This shaft carries a mower blade at 2,800 rpm and the rotor that drives it. Take z = 0 at the blade's underside, z up.

What sits on it:
- the blade's boss, bore 12, z 0 to 19, driven by a 4 × 4 × 12 key and drawn up by an M5 screw and washer from below
- a lip seal for a 15 mm shaft, z 21 to 28
- a ball bearing, bore 15, z 33 to 42
- the bonded rotor, bore 18.04, z 62 to 87
- an encoder magnet, bore 16.06, from z 90 to about 110
- a ball bearing, bore 12, z 126 to 134

The rotor and magnet go on from the top, the lower bearing from below. Peak torque is 0.9 N m. If the mower runs against a stone, 200 N may push sideways on the blade. Wet grass reaches the lower end. We build 2,000 mowers a year.

Everything threads on from one end or the other, so the diameters fall both ways from a 20 mm collar between z 42 and 62. The lower bearing stops against its underside and the rotor stands on its top. Above, the shaft steps from 18 to 16 mm over a short taper that seats the magnet, then to 12 for the upper bearing. Below, a nominal 15 mm serves both bearing and seal, but the seal's track needs its own surface and size. Soft 303 lies far below the 45 HRC that a lip seal wants, and the lower bearing, a press fit on 15.01 mm, would score a track of that size as it is pushed across. So from the chamfer above z 19 up to z 32 the shaft is turned to 14.85 mm, hard-chromed with the rest masked, and plunge-ground to 14.95 mm, which leaves 0.05 mm of chrome. The bearing passes freely, a 0.5 mm long taper leads it onto its seat, and the seal still fits.

I turn it from 303 stainless bar, which resists wet grass and cuts freely, and mill the keyway.

The boss meets a shoulder at z 19. The shaft ends at z 1, short of the boss, so the screw's washer clamps the boss and not the shaft's end. The M5 thread is 11 mm deep.

At that shoulder 200 N bends the 12 mm section with 200 × 18 = 3,600 N mm, or 21 MPa. Keyway and lower bearing see about the same. The bearings' bores set the sizes, not strength.

The part in CadQuery (millimetres):

```python
"""Blade shaft."""

import math
import cadquery as cq


def tan(angle):
    return math.tan(math.radians(angle))


SEAT_OVER = 0.005
STATOR_Z = 62
STATOR_L = 25


def section(points):
    """Half a section (radius, z), to revolve about z."""
    return cq.Workplane("XZ").polyline(points).close()


def tapped(place, d, depth, drill, drill_depth):
    """A blind tapped hole into -z of its place, with the drill's point."""
    profile = [(0, 0), (d / 2, 0), (d / 2, -depth), (drill / 2, -depth), (drill / 2, -drill_depth), (0, -drill_depth - drill / 2 / tan(59))]
    return section(profile).revolve(360, (0, 0, 0), (0, 1, 0)).val().moved(place)


def bored(profile):
    """Half a solid section, from the axis out to this profile (radius, z)."""
    return section([(0, profile[0][1]), *profile, (0, profile[-1][1])])


SEAT_12, SEAT_15 = (d / 2 + SEAT_OVER for d in (12, 15))
BOSS_TOP, KEY_W, KEY_Z, KEY_L = 19, 4, 10.5, 12
LOW_BEARING, TOP_BEARING = 33, 126
TRACK_R, TRACK_TO = 14.95 / 2, 32  # the seal's track: turned to 14.85, hard-chromed and plunge-ground; the lower bearing passes it freely
BLADE_SHAFT = [(5.5, 1), (5.99, 1.5), (5.99, BOSS_TOP), (7, BOSS_TOP), (TRACK_R, BOSS_TOP + 0.8), (TRACK_R, TRACK_TO), (SEAT_15, TRACK_TO + 0.5), (SEAT_15, LOW_BEARING + 9), (10, LOW_BEARING + 9), (10, STATOR_Z), (9, STATOR_Z),
               (9, STATOR_Z + STATOR_L + 1), (8, STATOR_Z + STATOR_L + 3), (8, TOP_BEARING), (SEAT_12, TOP_BEARING), (SEAT_12, TOP_BEARING + 7.5), (5.5, TOP_BEARING + 8)]
BLADE_THREAD = (5, 11, 4.2, 14)

shaft = bored(BLADE_SHAFT).revolve(360, (0, 0, 0), (0, 1, 0))
keyway = cq.Workplane("YZ").workplane(offset=3.5).center(0, KEY_Z).slot2D(KEY_L, KEY_W, 90).extrude(4)
shaft = shaft.cut(keyway)
shaft = shaft.cut(cq.Workplane(obj=tapped(cq.Location((0, 0, 1), (180, 0, 0)), *BLADE_THREAD)))

result = shaft
```
